Every fire monitor has to carry its pressure, flow, voltage and serial number where a dealer can read them after years on a truck roof. This part bears those data; 300 are needed a year.

- It goes on the end of a flat lid, 48 mm wide with 5 mm corner radii.
- Two of the lid's M3 screws are there to hold it. They stand 37 mm apart, 5.5 mm from the lid's end, with heads 5.5 mm wide.
- The screws are 12 mm long and also have to clamp the 4 mm lid, so little of their length can be given away.
- Text needs a clear field of at least 28 × 12 mm.
- Expect sun, smoke, brushes and hose water.

The data must outlast paint and stickers, so the plate is 304 stainless, bare and passivated. It is laser-cut from 1 mm sheet. That is stiff enough on a flat lid and takes only 1 mm from the screws' grip.

It is as wide as the lid, 48 mm, and its 5 mm corners follow the lid's end, so no edge stands out for a brush to catch. At 14 mm high it leaves a field of 31.5 × 14 mm between the screw heads.

Two 3.4 mm holes, 37 mm apart, use the lid's own screws, so the plate needs no rivets or glue and no extra holes in a sealed lid. Tumbling removes the burr from the laser.

A blank plate would bear none of its data, so they are laser-engraved, about 0.1 mm deep, in the field between the screw heads: 16 bar at most, 1,900 L/min at 7 bar, 24 V and the serial number. Four lines of 2 mm letters, 3 mm from line to line, stand 11 mm high. The longest has 19 characters of about 1.4 mm, or 27 mm, so the text fits a field of 28 × 12 mm. Engraving comes after tumbling, which would blunt the letters, and before the plate is passivated, so that the steel the laser has heated is protected too. The serial number differs on every plate, so the engraver gets the lettering as text, and the model leaves it out.

The part in CadQuery (millimetres):

```python
"""Rating plate. The origin is the middle of the lid's outer face, 60 mm from the end where the plate lies (+Y); of the lid's four screws, only the two at that end pass through it."""

import cadquery as cq

CONTROL_SIZE = (48, 120, 26)
CONTROL_CORNER = 5
LID_SCREWS = [(x, y) for x in (-18.5, 18.5) for y in (-54.5, 54.5)]
RATING_PLATE = (CONTROL_SIZE[0], 14, 1)

HALF_Y = CONTROL_SIZE[1] / 2

# Laser-engraved 0.1 deep in the outer face, centred on the plate at y = 53 (the screws lie at 54.5), with the letters' tops toward +Y; 2 mm letters, 3 mm from line to line:
# "Max. 16 bar", "1900 L/min at 7 bar", "24 V DC", and "No." with the plate's own serial number
wide, high, thick = RATING_PLATE
result = (
    cq.Workplane("XY", origin=(0, HALF_Y - high / 2, 0))
    .rect(wide, high)
    .extrude(thick)
    .edges("|Z")
    .fillet(CONTROL_CORNER)
    .faces(">Z")
    .workplane(origin=(0, 0, 0))
    .pushPoints(LID_SCREWS)
    .hole(3.4)
)
```
